A robot carries plastic beer cups in a fork that has no drive. The cup hangs by its rim, is set on a counter, and the fork then leaves it sideways.

- Cup: rim 80 mm across; body 72 mm under the rim, tapering to 52 mm over 102 mm. Full weight 0.23 kg.
- To let go, the fork may drop 40 mm along the standing cup.
- It must not lose the cup sideways while carrying it.
- Hub: a slot 12.2 mm wide and 5 mm deep in a 48 mm disc; the slot's floor is 83 mm from the cup's axis. Two M4 screws, 32 mm apart, come through that floor and stand 11.5 mm out of it.
- It touches cups, gets wet with beer and is wiped often.
- 1,000 a year.

The taper of the cup can do the work of a gripper. Under the rim the cup is 72 mm across, so a ring of 73 mm bore takes it and the rim rests on top. The mouth is 66 mm wide. Over the fork's 12 mm thickness the hanging cup is never narrower than 69.6 mm, so it can't escape. With the fork 40 mm lower the cup is 64.2 mm across and passes with 0.9 mm a side.

The fork is one flat outline, which suits milling from acetal plate, with no mould to pay for. Acetal takes up little water and slides easily on the cup.

The fork's 12 mm fits the hub's slot with 0.1 mm a side. Acetal plate sold as 12 mm is made oversize, often by more than that 0.2 mm, so one face is milled down to 12 mm before the outline is cut. The shank tapers to about 46 mm there, and two M4 threads, 13 mm deep, enter its end. The full cup bends that root by 0.23 × 9.81 × 83 = 187 N mm, about 0.2 MPa with the threads taken off.

The model, in CadQuery:

```python
"""Cup fork. Two fingers round the cup's axis, on a shank that tapers into the hub. Lowered by 40 on a standing cup, it draws off sideways."""

import math
import cadquery as cq

FLANGE_REACH = 70
PITCH = {2.5: 0.45, 3: 0.5, 4: 0.7, 5: 0.8, 6: 1, 8: 1}
HUB_D = 48
HUB_LONG = 14
HUB_SLOT = 5
FORK_SCREWS = 32
CUP_REACH, FORK_THICK, FORK_OUT_R, FORK_IN_R, FORK_TIP, FORK_MOUTH = 162, 12, 46, 36.5, 25, 66

TAP_RUN_OUT, DRILL_POINT = 3, 0.18  # pitches drilled past a blind thread; height of the point in diameters


def tapped_hole(d, depth):
    """The solid that a blind tapped hole takes away, sunk along -x from the origin."""
    core = round(d - PITCH[d], 2)
    floor = depth + TAP_RUN_OUT * PITCH[d]
    return (
        cq.Workplane("XY")
        .polyline([(0, 0), (0, d / 2), (-depth, d / 2), (-depth, core / 2), (-floor, core / 2), (-floor - DRILL_POINT * core, 0)])
        .close()
        .revolve(360, (0, 0), (1, 0))
    )


FORK_ROOT = CUP_REACH - FLANGE_REACH - HUB_LONG + HUB_SLOT

# The flanks are tangent to the outer circle and to a circle round the root.
root_r = HUB_D / 2 - 2
turn = math.acos((FORK_OUT_R - root_r) / FORK_ROOT)
flank_x, flank_y = FORK_OUT_R * math.cos(turn), FORK_OUT_R * math.sin(turn)
root_y = root_r / math.sin(turn)
tip_y = math.sqrt(FORK_OUT_R**2 - FORK_TIP**2)
mouth_y = FORK_MOUTH / 2
mouth_x = -math.sqrt(FORK_IN_R**2 - mouth_y**2)

fork = (
    cq.Workplane("XY")
    .moveTo(-FORK_TIP, mouth_y)
    .lineTo(-FORK_TIP, tip_y)
    .threePointArc((0, FORK_OUT_R), (flank_x, flank_y))
    .lineTo(FORK_ROOT, root_y)
    .lineTo(FORK_ROOT, -root_y)
    .lineTo(flank_x, -flank_y)
    .threePointArc((0, -FORK_OUT_R), (-FORK_TIP, -tip_y))
    .lineTo(-FORK_TIP, -mouth_y)
    .lineTo(mouth_x, -mouth_y)
    .threePointArc((FORK_IN_R, 0), (mouth_x, mouth_y))
    .close()
    .extrude(FORK_THICK / 2, both=True)
    .edges("|Z")
    .filter(lambda edge: edge.Center().x < -FORK_TIP / 2)
    .fillet(1.5)
)

# hub screws
for y in (FORK_SCREWS / 2, -FORK_SCREWS / 2):
    fork = fork.cut(tapped_hole(4, 13).translate((FORK_ROOT, y, 0)))

result = fork
```
